A monorail trolley carries its control box on its outer side. Design the bracket between them. Origin: wheel centre; x out from the rail, y along it, z up.

- The trolley's two side plates have outer faces at y = ±140. Each has M8 threads at x = 143, z = -102, -127, -285 and -308.
- The box's back, 300 x 210 mm, lies at x = 246, centred on y = 5, z = -60. It has four M6 screws on a rectangle of 200 x 170.
- A cable gland, 34 mm across its corners, stands 23 mm proud of that back, 60 mm to the -y side of its centre and 70 below.
- Two M4 screws for the box's inner mounting rail, at y = -40 and 110, z = -18, need a thread behind the thin box.
- Box and contents weigh about 6 kg and shake with the trolley.
- 120 a year.

The box has to stand about 100 mm out from the trolley's threads and be held at both side plates. A U of sheet does this in one piece: a back for the box, and two flanges that lap the outside of the side plates, 280 mm apart. Laser cutting and two bends need no welding and no tool of their own.

The sheet is 4 mm S235. The weight alone would need less, but 4 mm gives the M4 screws of the mounting rail nearly one diameter of thread. The bends have an inner radius of 4, the sheet's thickness.

Each flange takes four M8 screws, two high and two low, so the box can't nod. The flanges taper towards the top, and each has a window of 30 x 60. A 36 mm hole in the back clears the gland, so the box lies flat. Powder coating comes after tapping, with the two M4 threads plugged, as the coat would choke them.

The model, in build123d:

```python
"""Idler bracket."""

from build123d import *

CLEAR = {3: 3.4, 4: 4.5, 5: 5.5, 6: 6.6, 8: 9, 10: 11, 12: 13.5}


def corners(x, y, about=(0, 0)):
    return [(about[0] + i * x, about[1] + j * y) for i, j in ((-1, -1), (1, -1), (1, 1), (-1, 1))]


TROLLEY_HALF = 140
C_BOTTOM = -325
BRACKET_X, BRACKET_T, BRACKET_TOP, BRACKET_BOTTOM = 242, 4, 55, -270
BRACKET_BEND = BRACKET_X - BRACKET_T
BRACKET_SCREWS = [(143, z) for z in (-308, -285, -127, -102)]
FLANGE_FOOT = [(128, C_BOTTOM), (160, C_BOTTOM), (215, BRACKET_BOTTOM), (BRACKET_BEND, BRACKET_BOTTOM)]
TALL_FLANGE = [*FLANGE_FOOT, (BRACKET_BEND, BRACKET_TOP), (208, BRACKET_TOP), (140, -85), (128, -85)]
WINDOW_AT, WINDOW = (185, -182), (30, 60, 4)
BOX_AT = (5, -60)
BOX_SCREWS = corners(100, 85)
ENTRY_AT = (-60, -70)
ENTRY_ROOM = 36
DIN_RAIL_AT = (30, 42)
DIN_SCREW_X = 75
DIN_SCREWS = [(DIN_RAIL_AT[0] + s * DIN_SCREW_X, DIN_RAIL_AT[1]) for s in (-1, 1)]
UP = (Align.CENTER, Align.CENTER, Align.MIN)
DOWN = (Align.CENTER, Align.CENTER, Align.MAX)
FACING = {"+z": ((1, 0, 0), (0, 0, 1)), "-z": ((1, 0, 0), (0, 0, -1)), "+x": ((0, 1, 0), (1, 0, 0)),
          "-x": ((0, 1, 0), (-1, 0, 0)), "+y": ((1, 0, 0), (0, 1, 0)), "-y": ((1, 0, 0), (0, -1, 0))}


def at(x=0, y=0, z=0, way="+z", turn=0):
    """The place whose own z axis points that way, turned about it."""
    return Location(Plane((x, y, z), *FACING[way])) * Rot(0, 0, turn)


def holes(spots, d, depth=None, face=Location()):
    """Cuts holes into that face: right through, or flat-bottomed."""
    with Locations(*[face * Pos(*spot) for spot in spots]):
        if depth:
            Cylinder(d / 2, depth, align=DOWN, mode=Mode.SUBTRACT)
        else:
            Hole(d / 2)


def bracket(front_flange, unit_screws):
    """Adds the U that carries a box: its back lies on z = 0, x runs along the rail and y up."""
    bend = TROLLEY_HALF - BRACKET_T
    with Locations((0, (BRACKET_TOP + BRACKET_BOTTOM) / 2)):
        Box(2 * bend, BRACKET_TOP - BRACKET_BOTTOM, BRACKET_T, align=UP)
    for s, flange in ((-1, front_flange), (1, TALL_FLANGE)):
        top = max(z for _, z in flange)
        with BuildSketch(Plane.XZ.offset(-top)) as corner:
            with Locations((s * bend, -BRACKET_T)):
                Circle(2 * BRACKET_T)
                Circle(BRACKET_T, mode=Mode.SUBTRACT)
                Rectangle(3 * BRACKET_T, 3 * BRACKET_T, align=(Align.MIN if s > 0 else Align.MAX, Align.MIN), mode=Mode.INTERSECT)
        extrude(corner.sketch, top - BRACKET_BOTTOM)
        with BuildSketch(flange_plane(s)) as side:
            Polygon(*flange, align=None)
            with Locations(WINDOW_AT):
                RectangleRounded(*WINDOW, mode=Mode.SUBTRACT)
            with Locations(*[spot for spot in BRACKET_SCREWS if spot[1] < top]):
                Circle(CLEAR[8] / 2, mode=Mode.SUBTRACT)
        extrude(side.sketch, BRACKET_T, dir=(s, 0, 0))
        if top < BRACKET_TOP:  # bend relief
            with Locations((s * bend, top)):
                Box(2 * BRACKET_T, BRACKET_TOP - top, BRACKET_T, align=(Align.CENTER, Align.MIN, Align.MIN), mode=Mode.SUBTRACT)
    for spots, d in ((BOX_SCREWS, CLEAR[6]), ([ENTRY_AT], ENTRY_ROOM), (unit_screws, 4)):
        holes(spots, d, BRACKET_T, at(*BOX_AT, BRACKET_T))


def flange_plane(side):
    return Plane((side * TROLLEY_HALF, 0, -BRACKET_X), (0, 0, 1), (-1, 0, 0))


with BuildPart() as part:
    bracket(TALL_FLANGE, DIN_SCREWS)

result = part.part
```
